- Closes the opening through which a brush roller is drawn out, and carries that end of the roller.
- Datum: roller axis on the end plate's outer face.
- Plate: 4 mm thick. The opening has a radius of 34.5 mm and is open at the bottom; the plate's lower edge is 25 mm below the axis.
- Roller bearing: 12 mm bore, 8 mm wide, lying 7.5 to 15.5 mm inboard.
- One M4 thumb screw, 42 mm to the right of the axis, seen from outside, and 17 mm below it.
- Load: 65 N across the axis.
- Room outside the plate: about 20 mm.
- Removed by a wet or gloved hand.
- Water, detergent, hair.
- 4,000 a year, two on each machine.

One moulding does the work of plate, pin and handle. Glass-filled nylon keeps the pin stiff. The pin is rooted in the end wall of the hollow grip, so the 65 N load acts 25 mm from its root. That root is about 15 mm across and hollow, and sees 65 × 25 / 306 = 5.3 MPa.

The pin is 11.85 ± 0.05 mm across, which leaves 0.1 to 0.2 mm of play in the bearing. With a close fit of 0.02 mm it would jam: damp, this nylon grows by about 0.5 %, here 0.06 mm, and a moulded pin varies by about 0.05 mm either way. The largest pin, damp, is 11.96 mm across and still has 0.04 mm of play. The inner ring stands still and the load on it keeps its direction, so a loose fit does no harm. A shoulder stops the inner ring. A curved rib, 3 mm deep, enters the plate's opening with 0.25 mm of play. It centres the cap and takes the roller's load from the floor, so the one screw only has to keep the cap from tilting or coming off, and from sinking under the roller's weight when the brush is off the floor: the opening has no lower edge for the rib to rest on.

The flange is 3 mm thick and flat at the bottom, level with the plate's lower edge. A rectangular grip, 36 × 28 mm and 13 mm high, gives a wet hand a hold and keeps the whole cap within 16 mm of the plate. Grip and pin are hollow, because solid ones would sink and warp as they cool.

The part in CadQuery (millimetres):

```python
"""Idler cap. z = 0 seats on the outer face of the end plate; the pin carries the roller's bearing."""

import cadquery as cq

CLEAR = {3: 3.4, 4: 4.5, 5: 5.5, 6: 6.6, 8: 9}  # clearance holes

ROLLER_Z = 33
ROLLER_HALF = 256
DECK_X = 260
PLATE_T = 4
PLATE_Z = (8, 76)
BEARING = (12, 28, 8)
PLUG_FACE = 0.5
IDLER_R, CAP_R, CAP_T, CAP_SCREW, GRIP = 34.5, 38, 3, (42, -17), (36, 28, 13)


def rounded(z, w, h, r):
    """A rounded rectangle at height z, for lofts."""
    return cq.Sketch().rect(w, h).vertices().fillet(r).moved(cq.Location((0, 0, z)))


w, h, tall = GRIP
low, top, shoulder = PLATE_Z[0] - ROLLER_Z, CAP_T + tall, ROLLER_HALF + PLUG_FACE - DECK_X - PLATE_T

rib = IDLER_R - 0.25  # in the plate's arch; its outer root is square, to seat on the plate's edge
ring = (
    cq.Workplane("XZ")
    .moveTo(rib, 1)
    .lineTo(rib, -3)
    .lineTo(rib - 2, -3)
    .lineTo(rib - 2, -1)
    .tangentArcPoint((rib - 3, 0), relative=False)
    .lineTo(rib - 4, 0)
    .lineTo(rib - 4, 1)
    .close()
    .revolve(360, (0, 0, 0), (0, 1, 0))
    .cut(cq.Workplane("XY").box(120, 48, 6).translate((0, -36, -1)))
)

ear_x, ear_y = CAP_SCREW[0] + 8, CAP_SCREW[1] + 8
ear = (
    cq.Workplane("XY")
    .center(ear_x / 2, (low + ear_y) / 2)
    .rect(ear_x, ear_y - low)
    .extrude(CAP_T)
    .edges("|Z")
    .fillet(6)
)
plate = (
    cq.Workplane("XY")
    .moveTo(-CAP_R, low)
    .lineTo(CAP_R, low)
    .lineTo(CAP_R, 0)
    .threePointArc((0, CAP_R), (-CAP_R, 0))
    .close()
    .extrude(CAP_T)
    .union(ear)
    .moveTo(*CAP_SCREW)
    .circle(CLEAR[4] / 2)
    .cutBlind(CAP_T)
)

grip = cq.Workplane("XY").placeSketch(rounded(CAP_T, w, h, 5), rounded(top, w - 1, h - 1, 4.5)).loft()
hollow = (
    cq.Workplane("XY")
    .placeSketch(rounded(0, w - 5, h - 5, 2.5), rounded(top - 2.5, w - 6, h - 6, 2))
    .loft()
    .faces(">Z")
    .edges()
    .fillet(1.25)
)

pin, tip = BEARING[0] / 2 - 0.075, shoulder - BEARING[2]  # the pin is loose in the bearing, because damp nylon grows
post = (
    cq.Workplane("XZ")
    .polyline([
        (3.3, top - 2.5),
        (7.4, top - 2.5),
        (7, shoulder),
        (pin, shoulder),
        (pin, tip + 0.6),
        (pin - 0.6, tip),
        (3.7, tip),
    ])
    .close()
    .revolve(360, (0, 0, 0), (0, 1, 0))
)

cap = (
    plate.union(ring)
    .union(grip)
    .edges(cq.selectors.BoxSelector(
        (-w / 2 - 1, -h / 2 - 1, CAP_T - 0.1), (w / 2 + 1, h / 2 + 1, CAP_T + 0.1), boundingbox=True
    ))
    .fillet(1.25)  # the grip's root
    .cut(hollow)
    .union(post)
)

result = cap
```
